A gear motor of 125 N m has to be mounted on a crawler's side frame, in line with the bearing housing that carries the track's drive shaft. From the shaft's axis, the motor's flange has a 40 mm pilot, 3 mm high, four M6 screws at 29 mm up or down and 29 mm forward or back, and two M8 screws 52 mm forward and 29 mm up or down; the housing, 73 mm in diameter, has a 68 mm spigot, 7 mm long, and its shoulder lies 11.5 mm behind the motor's face. The shaft's end, 35 mm across, stays 4.5 mm below that face, another plate begins 76 mm forward, and mud and rain reach all of it; 600 a year.

Alignment matters most, since the motor's shaft plugs straight into the drive shaft. The plate is laser cut from 12 mm S355, recessed 68.2 × 7.1 mm for the housing's spigot and welded on. Only then is the 40 mm pilot bored, in the same clamping as the bearing seat, and the face milled to leave 11.5 mm. Welding distortion therefore never reaches the motor.

The recess leaves a 4.4 mm web round the pilot, deeper than the motor's 3 mm. At 125 N m each M6 screw has to hold 125 / 0.041 / 4 = 0.76 kN sideways; its thread runs the full 11.5 mm, nearly two diameters.

The outline is a block with cut corners, and an ear of 10 mm radius round each of the six holes, which leaves at least 6 mm of steel outside the threads. It ends 72 mm forward, 4 mm short of the next plate.

The model, in CadQuery:

```python
"""Drive plate."""

import cadquery as cq

PLATE_T, PLATE_R = 12, 3
DRIVE_PLATE_X, DRIVE_PLATE_H, DRIVE_PLATE_CUT, DRIVE_EAR_R, DRIVE_RECESS = (-37, 72), 74, 14, 10, 40
DRIVE_PLATE_T = PLATE_T - 0.5  # faced after welding
MOTOR_SCREWS, MOTOR_HOLES_X = 58, 52
PILOT_D = 68
PILOT_H = 7
LEAD = 0.5
MOTOR_SCREW_PLACES = [(x * MOTOR_SCREWS / 2, y * MOTOR_SCREWS / 2) for x in (-1, 1) for y in (-1, 1)]
MOTOR_HOLE_PLACES = [(MOTOR_HOLES_X, way * MOTOR_SCREWS / 2) for way in (-1, 1)]
PILOT_SEAT = (PILOT_D + 0.2, PILOT_H + 0.1)


def drive_plate_outline():
    """An ear stands round each of the six holes."""
    x0, x1 = DRIVE_PLATE_X
    ears = (
        cq.Workplane("XY")
        .pushPoints(MOTOR_SCREW_PLACES + MOTOR_HOLE_PLACES)
        .circle(DRIVE_EAR_R)
        .extrude(DRIVE_PLATE_T)
    )
    return (
        cq.Workplane("XY")
        .center((x0 + x1) / 2, 0)
        .rect(x1 - x0, DRIVE_PLATE_H)
        .extrude(DRIVE_PLATE_T)
        .edges("|Z and >X")
        .chamfer(DRIVE_PLATE_CUT)
        .edges("|Z and <X")
        .chamfer(DRIVE_EAR_R / 2)
        .union(ears)
        .edges("|Z")
        .fillet(PLATE_R)
    )


def make_drive_plate():
    """z = 0 is the face for the buyer's gear motor, which takes the 40 mm pilot, the four M6 round it and the two M8. Pilot and face are finished from the bearing seat."""
    top = (0, 0, DRIVE_PLATE_T)
    return (
        drive_plate_outline()
        .faces(">Z")
        .workplane(origin=top)
        .hole(DRIVE_RECESS)
        .edges(cq.selectors.NearestToPointSelector((0, 0, 0)))
        .chamfer(LEAD)
        .faces(">Z")
        .workplane(origin=top)
        .hole(*PILOT_SEAT)
        .faces(">Z")
        .workplane(origin=top)
        .pushPoints(MOTOR_SCREW_PLACES)
        .hole(6)
        .faces(">Z")
        .workplane(origin=top)
        .pushPoints(MOTOR_HOLE_PLACES)
        .hole(8)
    )


result = make_drive_plate()
```
